The autopilot of our survey boat sits in a bought polycarbonate box, and eight cables plug into one of its long sides. The 3 mm plastic wall is too weak to hold the sockets when someone tugs a plug. Please design the part that carries them.

The side is 240 mm long and 72 mm high; take its centre as datum. Inside, lid-screw columns 12 mm across stand against the wall at mid-length and 112 mm to either side; no socket may run into them. We can cut the wall as needed. Behind it are eight bosses for screws, tapped M3 to 9 mm from the wall's outer face; they lie 24 and 95 mm to either side of the centre, 21 mm above and below it.

Sockets have an M12 × 1.5 thread, 12 mm long, and a 16 mm hexagon. Their plugs are 15 mm across and are turned by finger. Fingers hardly reach behind the wall, so we want no loose nuts there. The air in the hull is damp. 60 a year.

With no nuts behind the wall, the sockets screw into the part itself. That needs metal: 4.76 mm of aluminium gives three turns of M12 × 1.5.

The eight sockets stand in one row at 24 mm pitch, which leaves 9 mm between plugs for fingers. An even number straddles the middle column, but at an unbroken pitch the nearest threads would be centred 12 mm from mid-length, with their edges level with its 6 mm radius. That leaves next to no gap, and the M3 holes alone let the plate shift by 0.2 mm, so a socket could run into the column. Each half of the row therefore stands 1 mm further out, at 13, 37, 61 and 85 mm from mid-length. That leaves 1 mm to the column, and 0.8 with the plate shifted. The last sockets end at 91 mm, short of the outer columns, which begin at 106.

The plate is 204 × 54, within the side's flat. Eight M3 screws, in rows 21 mm above and below the sockets, spread a tug over the plastic. The inner ones stand between two sockets, 1 mm off midway, clear of the hexagons.

A laser cuts the outline, a jig guides drill and tap, and anodising protects it from the damp.

CAD program (FreeCAD, mm):

```python
"""Connector plate."""

import FreeCAD as App
import Part
from FreeCAD import Vector

CLEAR = {3: 3.4, 4: 4.5, 5: 5.5, 6: 6.6, 8: 9}
PANEL = (204, 54, 4)
PANEL_T = 4.76
SOCKET_XS = (-85, -61, -37, -13, 13, 37, 61, 85)  # wider in the middle, to clear the lid-screw column
PANEL_SCREWS = [(x, y) for x in (-95, -24, 24, 95) for y in (-21, 21)]

length, width, corner_r = PANEL
plate = Part.makeBox(length, width, PANEL_T, Vector(-length / 2, -width / 2, 0))
corners = [e for e in plate.Edges if e.BoundBox.ZLength > PANEL_T / 2]
plate = plate.makeFillet(corner_r, corners)

holes = [Part.makeCylinder(6, PANEL_T + 2, Vector(x, 0, -1)) for x in SOCKET_XS]  # tapped M12 x 1.5
holes += [Part.makeCylinder(CLEAR[3] / 2, PANEL_T + 2, Vector(x, y, -1)) for x, y in PANEL_SCREWS]

result = plate.cut(holes)
Part.show(result)
```
